In an extendable table grill, a 7 mm cable crosses the storage trough in a channel behind the compartment, and this part holds it up from below. Measured from the trough's middle and the channel's roof (z = 0), the channel runs between walls at y = 86 and y = 95; two bosses for 2.9 mm screws end at z = -8, at x = ±99, y = 78. Bulkheads 1.6 mm thick at x = ±105 reach down to z = -36.5 but stop at y = 85.4, and the gap from there to the outer wall must be closed below the cable, so that nothing falls through to the wiring. The load is only the cable's weight, in air at about 80 °C. The maker needs 60,000 a year.

One piece can do both jobs: a strip under the cable, with a tongue at each end to fill the bulkhead's gap. It is injection moulded in glass-filled PP, which stands 80 °C under so small a load.

- The strip is 214 mm long, 8.7 mm wide and 2 mm thick, which leaves 0.3 mm in the 9 mm channel. Its top lies level with the bosses, so the cable has 8 mm of height.
- Two ears reach forward to the bosses, with 3.2 mm holes for the screws.
- The tongues hang at x = ±105 and end level with the bulkheads. They are 8.4 mm wide and have 0.5° of draft.

Everything points one way, so the mould opens with a straight pull and needs no side cores.

CAD program (FreeCAD, mm):

```python
"""Duct cover. Here z = 0 is the table under the grill, and the channel's roof is at z = 43.5."""

import math

import FreeCAD as App
import Part
from FreeCAD import Vector

WALL = 2
PLAY = 0.3
TROUGH_W = 194
TROUGH_Z0 = 7
BOX_W = 168
SILL_X = 105
DUCT_SCREW, DUCT_Z = (99, 78), 35.5  # the link cable lies on the duct cover, behind the compartment
CLEAR_D = 3.2
SIDES = (-1, 1)

DUCT_FRONT, DUCT_BACK = BOX_W / 2 + WALL, TROUGH_W / 2 - WALL
DUCT_MID, DUCT_W = (DUCT_FRONT + DUCT_BACK) / 2, DUCT_BACK - DUCT_FRONT - PLAY

x, y = DUCT_SCREW
z = DUCT_Z - WALL
part = Part.makeBox(
    2 * SILL_X + 4, DUCT_W, WALL, Vector(-SILL_X - 2, DUCT_MID - DUCT_W / 2, z)
)
ears = []
holes = []
for s in SIDES:
    ear = Part.makeBox(9, DUCT_MID - y + 5, WALL, Vector(s * x - 4.5, y - 5, z))
    corners = [e for e in ear.Edges if e.BoundBox.YMax < y and e.BoundBox.ZLength > WALL / 2]
    ears.append(ear.makeFillet(3, corners))
    holes.append(Part.makeCylinder(CLEAR_D / 2, WALL, Vector(s * x, y, z)))

# tongues that close the bulkheads under the cable
length = z - TROUGH_Z0
inset = length * math.tan(math.radians(0.5))
a, b = WALL / 2, (DUCT_W - PLAY) / 2
tongues = []
for s in SIDES:
    tongue = Part.makeWedge(
        -a, 0, -b, -b + inset, -a + inset,
        a, length, b, b - inset, a - inset,
    )
    tongue.Placement = App.Placement(
        Vector(s * SILL_X, DUCT_MID, z), App.Rotation(Vector(1, 0, 0), -90)
    )
    tongues.append(tongue)

result = part.multiFuse(ears).cut(holes).multiFuse(tongues).removeSplitter()
Part.show(result)
```
